A hand valve on our chiller's front panel sends part of the pump's water back to the return. Design its body. It sees deionized water at up to 3 bar and 10 to 35 °C; copper and brass are ruled out.

Measure along its axis from the panel's inner face. The panel is 1.2 mm thick with an 18.5 mm hole, and an M18 × 1.5 nut clamps the body from the front. The supply hose, 12 mm bore, comes straight from behind. A hose barb with an R 1/8 thread, 6 mm long, leads upward 24 mm behind the datum.

The stem enters from the front. Shut, its M12 × 1 thread lies 1 to 11 mm in front of the datum, its O-ring (10.6 mm across when fitted, for a 10 mm bore) 11 mm behind, and its cone closes a 7 mm edge 30.9 mm behind. It opens by 4 mm. Yearly quantity: 1,500.

Stem thread, seal bore and seat must share one axis, or the cone leaks. So every bore narrows from the front, 12, 11, 10 and 7 mm, and all are cut in one chucking. The 118° drill point leaves the 7 mm edge on which the cone closes.

The thread's 11 mm core runs 3 mm past the thread as room for the tap. It also lets the 10.6 mm O-ring pass the thread without being cut. The step from 11 to 10 mm behind it could still cut the ring: a plain drill point would leave it 59° from the axis and sharp-edged, where an O-ring needs a lead-in of 15 to 20°. So this step is a cone at 20° to the axis, from 3 to 4.4 mm behind the datum. Its inner edge is polished to a radius of 0.5 mm, which takes off less than 0.01 mm and so isn't drawn. Through its 4 mm travel the ring stays in the 10 mm bore, in front of the side port, so the thread stays dry.

The body is turned from 25.4 mm hexagon bar in stainless 316, which suits deionized water. The flats take a spanner while the panel nut is tightened, and one of them seats the side barb over 7.7 mm of metal, enough for its 6 mm thread. A relief behind the M18 thread lets the tool run out and leaves a 1.85 mm wall. The hose barb is part of the body, which saves a joint.

The part in CadQuery (millimetres):

```python
"""Valve body. z = 0 is the panel's inner face; z points to the front and y up."""

from math import cos, radians, tan
import cadquery as cq

R_EIGHTH = 9.728
BARB_D = 12.2
BARB_BEAD = 13
BARB = 24
VALVE_AF, VALVE_LONG, VALVE_NOSE, VALVE_BORE, VALVE_SEAT, VALVE_SIDE = 25.4, 36, 11, 10, 7, -24  # bypass valve


def disc(d, z0, z1):
    return cq.Workplane("XY", origin=(0, 0, z0)).circle(d / 2).extrude(z1 - z0)


def hexagon(flats, z0, z1):
    """A hexagon with flats toward +y and -y."""
    return cq.Workplane("XY", origin=(0, 0, z0)).polygon(6, flats / cos(radians(30))).extrude(z1 - z0)


def turned(profile):
    """Revolves diameters and places along z about the z axis."""
    points = [(0, profile[0][1]), *[(d / 2, z) for d, z in profile if d], (0, profile[-1][1])]
    return cq.Workplane("XZ").polyline(points).close().revolve(360, (0, 0), (0, 1))


def drilled(d, z0, z1, slope=59):
    """A hole's profile down the axis, ending in a 118 degree point or in a cone of another slope to the axis."""
    return [(d, z0), (d, z1), (0, z1 - d / 2 / tan(radians(slope)))]


def barb(root, tip):
    """A hose barb's profile, from its tip up to its root."""
    return [(BARB_D - 1, tip), (BARB_BEAD, tip + 3), (BARB_BEAD, tip + 5), (BARB_D, tip + 5), (BARB_D, root)]


VALVE_OUTSIDE = barb(-VALVE_LONG, -VALVE_LONG - BARB - 2) + [(32, -VALVE_LONG), (32, 0), (15.7, 0), (15.7, 2.5), (18, 2.5), (18, VALVE_NOSE - 1.2), (15.6, VALVE_NOSE)]
VALVE_FLOOR, VALVE_THREAD_END, VALVE_CORE_END = -30, 0, -3

side_port = cq.Workplane("XZ", origin=(0, 0, VALVE_SIDE)).circle(R_EIGHTH / 2).extrude(-VALVE_AF)

result = (
    hexagon(VALVE_AF, VALVE_OUTSIDE[0][1], VALVE_NOSE)
    .intersect(turned(VALVE_OUTSIDE))
    .cut(disc(12, VALVE_THREAD_END, VALVE_NOSE))  # M12 x 1
    .cut(turned(drilled(11, VALVE_NOSE, VALVE_CORE_END, 20)))  # the cone leads the O-ring in; its inner edge is polished to R 0.5
    .cut(turned(drilled(VALVE_BORE, VALVE_NOSE, VALVE_FLOOR)))
    .cut(disc(VALVE_SEAT, -70, 0))
    .cut(side_port)
)
```
